- Pivot that holds a small caster together for life while its fork swings freely.
- Datum: the underside of the fixed plate's floor; sizes run down from it.
- Fixed plate: 1 mm steel with a 3.6 mm hole. Above it is a recess 7.5 mm wide and 1.7 mm deep, measured from the floor's upper face; nothing may stand out of it.
- Fork: its floor lies from 0.8 to 1.8 mm down, with a 5.2 mm hole. Below it goes a loose washer, 10 mm across, 1 mm thick, bore 5.3 mm. The fork needs 0.3 mm of play when the balls above it carry load.
- Load: 6 N upwards on a roller 14 mm behind the axis; the balls run on a 6 mm radius.
- Room: the 25 mm roller turns on an axle 18.3 mm down.
- 20,000 a year.

The roller pushes up outside the ball circle, so the fork tries to tip and hangs on the pivot: 6 × (14 − 6) / 6 = 8 N. On a 3.5 mm shank that is below 1 MPa, so play, not strength, decides the shape.

The play must not depend on how hard the rivet is set. A 5 mm shoulder therefore stops against the fixed plate. Its length is the sum of the stack: 0.8 gap + 1 fork + 0.3 play + 1 washer = 3.1 mm. The setting force passes through the shoulder and never pinches the fork.

Above it the 3.5 mm shank goes through the plate and is peened to 5.2 mm across and 1 mm high, 0.7 mm below the recess's mouth. The lower head, 8 mm across and 1.5 mm thick, carries the washer and clears the roller by over 4 mm.

Cold heading forms head and shoulder without chips, and soft C10C steel peens without cracking. It is zinc-plated before setting.

The model, in CadQuery:

```python
"""Swivel rivet, as set. z = 0 is the mouth of the plate's recess, 2.7 mm above the underside of the plate's floor."""

import cadquery as cq

CASTER_T = 1
PLATE_DISH_H = 1.7
FORK_DISH_H = 1.4
BALL_D = 2.5
SWIVEL_PLAY = 0.3
KINGPIN_D = 5
KINGPIN_SHANK = 3.5
KINGPIN_HEAD = (8, 1.5)
KINGPIN_PEEN = (5.2, 1)
WASHER_T = 1
FORK_TOP = -CASTER_T - BALL_D + FORK_DISH_H
WASHER_Z = FORK_TOP - FORK_DISH_H - CASTER_T - SWIVEL_PLAY - WASHER_T


def kingpin_profile():
    """Head, shoulder and shank up to the upper face of the plate's floor, as (r, z)."""
    head_r, head_z, seat = KINGPIN_HEAD[0] / 2, WASHER_Z - KINGPIN_HEAD[1], -PLATE_DISH_H - CASTER_T
    return [(0, head_z), (head_r - 0.6, head_z), (head_r, head_z + 0.6), (head_r, WASHER_Z), (KINGPIN_D / 2, WASHER_Z), (KINGPIN_D / 2, seat),
            (KINGPIN_SHANK / 2, seat), (KINGPIN_SHANK / 2, -PLATE_DISH_H)]


peen_r, peen_z = KINGPIN_PEEN[0] / 2, KINGPIN_PEEN[1] - PLATE_DISH_H
result = (
    cq.Workplane("XZ")
    .polyline(kingpin_profile() + [(peen_r, -PLATE_DISH_H), (peen_r, peen_z), (0, peen_z)])
    .close()
    .revolve(360, (0, 0, 0), (0, 1, 0))
    .faces(">Z")
    .edges()
    .fillet(0.8)
)
```
